Plugging a drive tray into its backplane takes up to 100 N over 3.5 mm, and the technician should need 30 N at most. Design the lever that does it, and that then serves as the handle.

From the drive's connector end (x), the tray's middle (y, right positive) and the drive's base (z): it turns on a 3 mm upright pin at x 163, y -42.5, in a slot from z 3.1 to 10.1, and opens 50 degrees to a stop. The bay's left wall, at y -53.2, has a window from x 158.8 to 165.6, 4 deep, to push against. A release button's hook waits at x 173.25, right of y 30.6. The front it closes into is bowed, to x 180.5 at y -20. A torsion spring round the pin, 4.7 across and 3.1 high, must fit within the lever's height; one leg pushes the lever, the other stands still.

Expect 30 N at the tip, pushed or pulled. Any plastic must be V-0; 200,000 a year.

The ratio sets the shape. The bar runs across the front to y 30.2, 72.7 mm from the pin, and the heel reaches 13.5 mm the other way, into the window. That gives 5.4 to 6.8 to one, so 100 N needs about 19 N at the tip. Opening draws the tray about 4 mm.

At 30 N the heel can take some 200 N, so it stays solid, 4.5 thick at its end, and the material is PC V0. A gusset ties hub to bar and blends in with radii of 4 and 10. I estimate 42 MPa at the root, to be tested, against about 60 for PC.

Elsewhere the moulding is cored from below, with 1 mm ribs between the pockets, so that the thick bar cools evenly. The spring lies in a pocket in the hub's top, opened out so that the lever can swing past the fixed leg.

A tongue at the tip takes the button's hook, and its ramp pushes the hook aside on closing.

The model, in FreeCAD:

```python
"""Lever."""

import FreeCAD as App
import Part
from FreeCAD import Vector
from math import acos, asin, atan2, cos, degrees, radians, sin, tan

DRAFT = 0.6  # degrees, of the outside, the cores and the spring's room
RAIL_FACE = 53
BOW_CENTRE = (65.5, -20)
BOW_R = 115
BOW_TURN = 10
SLOT_Z = (3.1, 10.1)
PIVOT = (163, -42.5)
DOWEL_D = 3
LEVER_Z = SLOT_Z[0] + 0.05, SLOT_Z[1]  # the slot's draft gives the play
LEVER_BACK, LEVER_END, LEVER_TIP, LEVER_SWING = 170.3, -43, (176.5, 30.2), 50
HUB_R, HUB_BACK = 8.5, 5
GUSSET_TOE, GUSSET_RADII = (LEVER_BACK, PIVOT[1] + 22), (4, 10)  # radii at the hub and at the bar
HEEL = (161, 165.5, -56)  # stands in the bay wall's window, from x = 158.8 to 165.6
HEEL_FLANK = ((PIVOT[0] - HUB_BACK, PIVOT[1]), (HEEL[0], HEEL[2]))
CATCH_X = 173.2
CATCH_DEPTH = 1.4
CREASE_R = 0.02  # of the inner corners that are left sharp
LEVER_SPRING, LEVER_SPRING_Z = (0.5, 2.1, 1582, 0.58, 8.5, 8), 7.2


def polar(centre, radius, angle):
    return centre[0] + radius * cos(radians(angle)), centre[1] + radius * sin(radians(angle))


def arc(centre, radius, start, end):
    """Start, middle and end of an arc."""
    return [polar(centre, radius, angle) for angle in (start, (start + end) / 2, end)]


def drafted(parts, z, height):
    """A solid that narrows by DRAFT from z on. Its outline runs counterclockwise through corners [point] and arcs."""
    edges = []
    for part, following in zip(parts, parts[1:] + parts[:1]):
        if len(part) == 3:
            edges.append(Part.Arc(*[Vector(x, y, z) for x, y in part]).toShape())
        start, end = Vector(*part[-1], z), Vector(*following[0], z)
        if start.distanceToPoint(end) > 1e-6:
            edges.append(Part.LineSegment(start, end).toShape())

    lean, rise = abs(height) * tan(radians(DRAFT)), Vector(0, 0, height)

    def at(edge, share):
        """A point of the edge, and the direction into the outline there."""
        parameter = edge.FirstParameter + share * (edge.LastParameter - edge.FirstParameter)
        along = edge.tangentAt(parameter)
        return edge.valueAt(parameter), Vector(-along.y, along.x, 0)

    tops = []
    for before, edge in zip(edges[-1:] + edges[:-1], edges):
        inward = at(before, 1)[1]
        foot, other = at(edge, 0)
        tops.append(foot + rise + (inward + other) * (lean / (1 + inward.dot(other))))

    sides, rim = [], []
    for edge, top, next_top in zip(edges, tops, tops[1:] + tops[:1]):
        foot, next_foot = at(edge, 0)[0], at(edge, 1)[0]
        if isinstance(edge.Curve, Part.Circle):
            middle, inward = at(edge, 0.5)
            rim.append(Part.Arc(top, middle + rise + inward * lean, next_top).toShape())
            turn = degrees(edge.LastParameter - edge.FirstParameter)
            sides.append(Part.LineSegment(foot, top).toShape().revolve(edge.Curve.Center, edge.Curve.Axis, turn))
        else:
            rim.append(Part.LineSegment(top, next_top).toShape())
            sides.append(Part.Face(Part.makePolygon([foot, next_foot, next_top, top, foot])))
    ends = [Part.Face(Part.Wire(edges)), Part.Face(Part.Wire(rim))]
    return Part.makeSolid(Part.makeShell(sides + ends))


def flare(inset):
    """Centre and radius of the arc that leads from the bow's end to the tip."""
    end = polar(BOW_CENTRE, BOW_R - 0.2 - inset, BOW_TURN)
    dx, dy = LEVER_TIP[0] - inset - end[0], LEVER_TIP[1] - end[1]
    radius = (dx**2 + dy**2) / 2 / (dx * cos(radians(BOW_TURN)) + dy * sin(radians(BOW_TURN)))
    return polar(end, radius, BOW_TURN), radius


def lever_plan(inset):
    """All behind the lever's front less inset, in plan: it follows the bezel's bow and flares toward the button."""
    start, middle, end = [Vector(*polar(BOW_CENTRE, BOW_R - 0.2 - inset, angle), 0) for angle in (-16, 0, BOW_TURN)]
    tip = Vector(LEVER_TIP[0] - inset, LEVER_TIP[1], 0)
    corners = [tip, Vector(LEVER_BACK, LEVER_TIP[1], 0), Vector(LEVER_BACK, start.y, 0), start]
    edges = [
        Part.Arc(start, middle, end).toShape(),
        Part.Arc(end, Vector(*polar(*flare(inset), 175 + BOW_TURN), 0), tip).toShape(),
    ]
    edges += [Part.LineSegment(a, b).toShape() for a, b in zip(corners, corners[1:])]
    return Part.Face(Part.Wire(edges))


def label_fields():
    """Two shallow fields in the lever's front, for the bay's number."""
    behind = lever_plan(0.35).extrude(Vector(0, 0, 12))
    fields = []
    for y0, y1 in ((LEVER_END + 3.5, -13.8), (-13.2, 15.7)):
        field = Part.makeBox(30, y1 - y0, LEVER_Z[1] - LEVER_Z[0] - 1.8, Vector(LEVER_BACK, y0, LEVER_Z[0] + 0.9))
        along_x = [edge for edge in field.Edges if abs(edge.tangentAt(edge.FirstParameter).x) > 0.9]
        fields.append(field.makeFillet(0.4, along_x).cut(behind))
    return Part.makeCompound(fields)


def lever_cores():
    # cored out from below
    high = LEVER_Z[1] - LEVER_Z[0]
    x0, x1 = LEVER_BACK + 2.3, 185
    depth = high - 1.6
    lean = depth * tan(radians(DRAFT))
    bow_r = BOW_R - 0.2 - 1.9
    bow = Part.makeCone(bow_r, bow_r - lean, depth, Vector(*BOW_CENTRE, LEVER_Z[0]))
    bow = bow.rotated(Vector(*BOW_CENTRE, 0), Vector(0, 0, 1), 180)  # its seam lies away from the lever
    flare_centre, flare_r = flare(1.9)
    flared = Part.makeCone(flare_r, flare_r + lean, depth, Vector(*flare_centre, LEVER_Z[0]))
    cores = []
    for y0, y1 in [(LEVER_END + 3, -29)] + [(-28 + 9.5 * i, -19.5 + 9.5 * i) for i in range(6)]:
        core = drafted([[(x0, y0)], [(x1, y0)], [(x1, y1)], [(x0, y1)]], LEVER_Z[0], depth)
        cores.append(core.common(bow) if y1 < 0 else core.cut(flared))
    hub_core = [
        arc(PIVOT, 6.2, -90, 45),
        arc(polar(PIVOT, 5.3, 45), 0.9, 45, 225),
        arc(PIVOT, 4.4, 45, -90),
        arc(polar(PIVOT, 5.3, -90), 0.9, 90, 270),
    ]
    slot_centre = polar(PIVOT, 13, 62)
    slot = [
        arc(polar(slot_centre, 3.5, 75), 1, -15, 165),
        arc(polar(slot_centre, -3.5, 75), 1, 165, 345),
    ]
    cores += [drafted(parts, LEVER_Z[0], high - 2.6) for parts in (hub_core, slot)]
    return Part.makeCompound(cores)


def spring_room():
    # the lever's spring lies in the hub's top: one leg swings free through the lever's whole swing, the other is held in a groove
    wire, radius, wound, _, _, last = LEVER_SPRING
    leg, pocket = wound % 360 - 90, radius + wire + 0.1
    depth = LEVER_Z[1] - (LEVER_SPRING_Z - wire / 2)
    room = Part.makeCone(
        pocket, pocket - depth * tan(radians(DRAFT)), depth, Vector(*PIVOT, LEVER_Z[1]), Vector(0, 0, -1)
    )
    swing = drafted(
        [[PIVOT], [polar(PIVOT, 8, 90)], [polar(PIVOT, 10, 135)], [polar(PIVOT, 8, 178)],
         [polar(PIVOT, pocket - 0.1, 180 + LEVER_SWING)]],
        LEVER_Z[1],
        -depth,
    )
    groove_centre = polar(polar(PIVOT, radius + wire / 2 - 0.5, leg - 90), last / 2, leg)
    half = (last + 1) / 2
    groove = drafted(
        [[polar(polar(groove_centre, along, leg), across, leg + 90)]
         for along, across in ((-half, -0.5), (half, -0.5), (half, 0.5), (-half, 0.5))],
        LEVER_Z[1],
        -1,
    )
    return room.fuse(swing).fuse(groove).removeSplitter()


tip, catch = LEVER_TIP[1], LEVER_TIP[1] + 0.4 + CATCH_DEPTH
high = LEVER_Z[1] - LEVER_Z[0]
front_r = BOW_R - 0.2
flare_centre, flare_r = flare(0)

# slopes of the heel's flank and of the gusset, from the y axis
flank = degrees(atan2(HEEL_FLANK[1][0] - HEEL_FLANK[0][0], HEEL_FLANK[0][1] - HEEL_FLANK[1][1]))
gusset = degrees(atan2(GUSSET_TOE[0] - PIVOT[0], GUSSET_TOE[1] - PIVOT[1] - HUB_R))

# where the rounds touch the hub and the bow, as angles about their centres
at_heel = -degrees(acos((HEEL[1] + 2 - PIVOT[0]) / (HUB_R + 2)))
at_bar = degrees(asin((LEVER_END - 2 - PIVOT[1]) / (HUB_R + 2)))
at_bow = degrees(asin((LEVER_END + 3 - BOW_CENTRE[1]) / (front_r - 3)))
at_gusset = degrees(acos(-GUSSET_RADII[0] / (HUB_BACK + GUSSET_RADII[0])))
at_flank = 180 + flank + degrees(acos((HUB_BACK * cos(radians(flank)) + CREASE_R) / (HUB_BACK + CREASE_R)))

plan = [
    arc((HEEL[1] - 0.6, HEEL[2] + 0.6), 0.6, -90, 0),
    arc(polar(PIVOT, HUB_R + 2, at_heel), 2, 180, 180 + at_heel),
    arc(PIVOT, HUB_R, at_heel, at_bar),
    arc(polar(PIVOT, HUB_R + 2, at_bar), 2, 180 + at_bar, 90),
    arc(polar(BOW_CENTRE, front_r - 3, at_bow), 3, -90, at_bow),
    arc(BOW_CENTRE, front_r, at_bow, BOW_TURN),
    # the bar runs on past its tip, which is shaped below
    arc(flare_centre, flare_r, 180 + BOW_TURN, 175),
    [polar(polar(flare_centre, flare_r, 175), 5, 85)],
    [(LEVER_BACK, 45)],
    # a gusset ties the hub to the bar, and blends into both
    arc((LEVER_BACK - GUSSET_RADII[1], GUSSET_TOE[1] + GUSSET_RADII[1] * tan(radians(gusset / 2))),
        GUSSET_RADII[1], 0, -gusset),
    [(PIVOT[0], PIVOT[1] + HUB_R)],
    arc(polar(PIVOT, HUB_BACK + GUSSET_RADII[0], at_gusset), GUSSET_RADII[0], 0, at_gusset - 180),
    arc(PIVOT, HUB_BACK, at_gusset, at_flank),
    arc(polar(PIVOT, HUB_BACK + CREASE_R, at_flank), CREASE_R, at_flank - 180, flank),
    arc((HEEL[0] - 0.8 * tan(radians(flank)) + 0.8 / cos(radians(flank)), HEEL[2] + 0.8), 0.8, 180 + flank, 270),
]

# the tongue, with a ramp that pushes the button aside
ramp = (CATCH_X - 0.9 - LEVER_BACK, catch - tip)
tongue = [
    [(150, -70)],
    [(190, -70)],
    [(190, tip)],
    arc((CATCH_X + CREASE_R, tip + CREASE_R), CREASE_R, 270, 180),
    [(CATCH_X, catch)],
    [(CATCH_X - 0.9, catch)],
    [(LEVER_BACK - 9 * ramp[0], tip - 9 * ramp[1])],
]

lever = drafted(plan, LEVER_Z[0], high).common(drafted(tongue, LEVER_Z[0], high))

# the top's round runs out where the heel is lower
lever = lever.cut(
    Part.makeBox(2 * HUB_R, 60 - RAIL_FACE - 0.5, 1, Vector(PIVOT[0] - HUB_R, -60, LEVER_Z[1] - 1))
).Solids[0]
top_edges = [edge for edge in lever.Edges if edge.BoundBox.ZMin > LEVER_Z[1] - 0.01]
lever = lever.makeFillet(
    0.7,
    [
        edge
        for edge in top_edges
        if (isinstance(edge.Curve, Part.Circle) and edge.Length > 25) or edge.BoundBox.XMin < HEEL[0] - 1
    ],
)

# the heel's top ramps down from the hub
heel_ramp = Part.Face(
    Part.makePolygon(
        [
            Vector(PIVOT[0] - HUB_R, y, z)
            for y, z in (
                (PIVOT[1] - HUB_R, LEVER_Z[1]),
                (-RAIL_FACE, LEVER_Z[1] - 1.2),
                (-60, LEVER_Z[1] - 1.2),
                (-60, LEVER_Z[1]),
                (PIVOT[1] - HUB_R, LEVER_Z[1]),
            )
        ]
    )
).extrude(Vector(2 * HUB_R, 0, 0))

result = (
    lever.cut(heel_ramp)
    .cut(lever_cores())
    .cut(label_fields())
    .cut(spring_room())
    .cut(Part.makeCylinder(DOWEL_D / 2 + 0.1, 30, Vector(*PIVOT, 0)))
    .removeSplitter()
)
Part.show(result)
```
